When a filter cartridge clogs, this disc must lift and let the gas past, then close again by itself. Heights are from the plate it seats on, with the valve shut.

- Plate: six 20 mm ports on a 64 mm circle.
- Seal: a rubber ring, 90 to 96 mm and 3 mm thick, glued under the disc. Escaping gas must not drag it off.
- Guide: an upright tube, 21.8 mm across, with an O-ring at 16 to 18.7 mm that stands out to about 22.5 mm. The disc is pushed on from above.
- Spring: 30 mm inside and 37 mm outside, standing on the disc at 8 mm high. It pushes with 182 N shut and about 240 N open.
- A fixed stop at 33 mm must end the lift after 8 mm.
- Opening pressure: 25 to 35 kPa.
- Room: 130 mm diameter.
- Oily, damp air to 80 °C. Build 300 a year.

Pressure works between the seal's 90 mm bore and the guide: 182 N / 5,980 mm² = 30 kPa, in the middle of the range.

I turn the disc from 6061-T6 bar. It weighs about 0.11 kg, so its weight adds only 0.2 kPa, and it needs no coating that would change the sliding bore.

The plate part is 100 mm across and 5 mm thick, from the seal's top at 3 mm to the spring at 8 mm. A lip under its edge, 1.5 mm deep and 96 mm inside, centres the seal and backs it against the outward rush of gas. The other half of the seal's thickness stands proud to meet the plate.

The hub is 28 mm across, which centres the spring with 1 mm of play per side. It reaches 25 mm high and meets the stop after 8 mm. Its 22 mm bore opens to 23 mm at the bottom over 1.5 mm, so the O-ring is not cut during fitting.

The part in build123d (millimetres):

```python
"""Relief disc. Its lip centres the seal, and holds it against the escaping gas.

z = 0 is the face that the seal is glued to, 3 mm above the plate that the disc seats on.
"""

from build123d import *

BREAK = 0.5  # chamfer on turned edges
GUIDE_BORE = 22
DISC_D, DISC_T, HUB_D, HUB_H = 100, 5, 28, 22
FACE_D = 96
LIP_H = 1.5
ORING_LEAD = 1.5


def ring(outside, bore, height, holes=None):
    """A ring or tube standing on z = 0, with a pattern of holes if it has one."""
    with BuildPart() as part:
        with BuildSketch():
            Circle(outside / 2)
            Circle(bore / 2, mode=Mode.SUBTRACT)
            if holes:
                diameter, places = holes
                with Locations(*places):
                    Circle(diameter / 2, mode=Mode.SUBTRACT)
        extrude(amount=height)
    return part.part


def rims(part, z):
    """The circular edges at height z, from the smallest to the largest."""
    return part.edges().filter_by(GeomType.CIRCLE).filter_by_position(Axis.Z, z - 0.01, z + 0.01).sort_by(SortBy.RADIUS)


def spring_seat(diameter, thickness, height):
    """A plate on z = 0 with a hub that centres the spring and slides on the guide."""
    with BuildPart() as part:
        add(ring(diameter, GUIDE_BORE, thickness))
        add(ring(HUB_D, GUIDE_BORE, height))
        chamfer([*rims(part, height), rims(part, thickness)[-1]], BREAK)
    return part.part


with BuildPart() as part:
    add(spring_seat(DISC_D, DISC_T, HUB_H))
    with Locations((0, 0, -LIP_H)):
        add(ring(DISC_D, FACE_D, LIP_H))
    with Locations((0, 0, ORING_LEAD / 2)):  # lead-in for the O-ring
        Cone(GUIDE_BORE / 2 + BREAK, GUIDE_BORE / 2, ORING_LEAD, mode=Mode.SUBTRACT)

result = part.part
```
